- Job: carry a lifting deck's frame on the nut of a lead screw.
- Datum: top face of the nut's flange, 62 mm across. The nut's body, 40 mm across, stands 41 mm up into the piece. Four M6 screws come from below on a 51 mm circle, 15 mm beyond the flange.
- The screw, 28 mm across, passes right through when the deck is down.
- At 122.5 mm up lies a slide pad with a 34 mm hole, on which the frame floats. Two M6 screws on a 51 mm circle come down through it, about 13 mm beyond its underside. They keep the piece from turning.
- A proximity sensor for all metals looks at the side from 33 mm off the axis.
- Load: up to 4.6 kN down and 11 N m of twist.
- Quantity: 480 a year; greasy, indoors.

The screw has to pass through, so this is a tube, 122.55 mm long. Strength doesn't set its wall: 4.6 kN on the smallest section, 1,790 mm² between the threads, is 3 MPa. The M6 threads do. On a 51 mm circle they need metal on both sides, and 63.5 mm outside over a 40.1 mm bore leaves 3.2 and 2.4 mm.

That outside also stays 1.25 mm from the sensor, near enough to be seen.

The bore fits the nut's body for 44 mm, 3 mm more than it needs, so that the flange seats and not the nut's end. Above that it stays at the stock's 38.1 mm, 5 mm clear of the screw.

With so little stress, aluminium 6061 saves mass and cuts fast. Stock tube is faced to length and bored for the nut. Both ends are then drilled and tapped 17 mm deep on the mill.

The part in build123d (millimetres):

```python
"""Ram."""

import math
from build123d import *

PLATE = 6.35
PITCH = {3: 0.5, 4: 0.7, 5: 0.8, 6: 1, 8: 1.25, 10: 1.5, 12: 1.75}  # ISO 261 coarse
SLIP = 0.05
DECK_TOP = 330
NUT_Z = 146
NUT_D = 40
NUT_L = 51
NUT_FLANGE = (62, 10)
NUT_PCD = 51
RAM_D = 63.5
RAM_BORE = 38.1
PAD_T = 7
BEAM_H = 38.1
DECK_Z = DECK_TOP - PLATE
BEAM_Z = DECK_Z - BEAM_H
DOWN = (Align.CENTER, Align.CENTER, Align.MAX)


def polar(d, angles, z=0):
    return [Pos(d / 2 * math.cos(math.radians(a)), d / 2 * math.sin(math.radians(a)), z) for a in angles]


def spaced(count, first=0):
    return [first + k * 360 / count for k in range(count)]


def within(frames, spots):
    return [frame * spot for frame in frames for spot in spots]


RAM_SCREWS = polar(NUT_PCD, spaced(2, 90))


def turned(start, outside, bore=(), edge=0.5):
    """Half section of a turned piece from z = start; outside and bore are (diameter, up to z). Its outer corners get a lead-in."""
    def stairs(steps):
        return [point for (d, z), before in zip(steps, [start] + [z for _, z in steps]) for point in ((d / 2, before), (d / 2, z))]

    ring = stairs(outside) + stairs(bore or [(0, outside[-1][1])])[::-1]
    corners = []
    for before, here, after in zip(ring[-1:] + ring, ring, ring[1:] + ring[:1]):
        a, b = Vector(here) - Vector(before), Vector(after) - Vector(here)
        cut = min(edge, 0.6 * a.length, 0.6 * b.length)
        corners += [Vector(here) - a.normalized() * cut, Vector(here) + b.normalized() * cut] if cut > 0.1 and here[0] and a.cross(b).Z > 0 else [Vector(here)]
    with BuildSketch(Plane.XZ) as section:
        Polygon(*corners, align=None)
    return section.sketch


def tapped(d, depth):
    """A blind tapped hole from z = 0 downward, drilled three pitches deeper."""
    with BuildPart() as hole:
        Cylinder(d / 2, depth, align=DOWN)
        Cylinder((d - PITCH[d]) / 2, depth + 3 * PITCH[d], align=DOWN)
    return hole.part


high = BEAM_Z - PAD_T - NUT_Z - NUT_FLANGE[1]
with BuildPart() as ram:
    revolve(turned(0, [(RAM_D, high)], [(NUT_D + 2 * SLIP, NUT_L - NUT_FLANGE[1] + 3), (RAM_BORE, high)]))
    with Locations(*within(RAM_SCREWS, [Pos(0, 0, high)]), *within(polar(NUT_PCD, spaced(4, 45)), [Rot(180, 0, 0)])):
        add(tapped(6, 17), mode=Mode.SUBTRACT)

result = ram.part
```
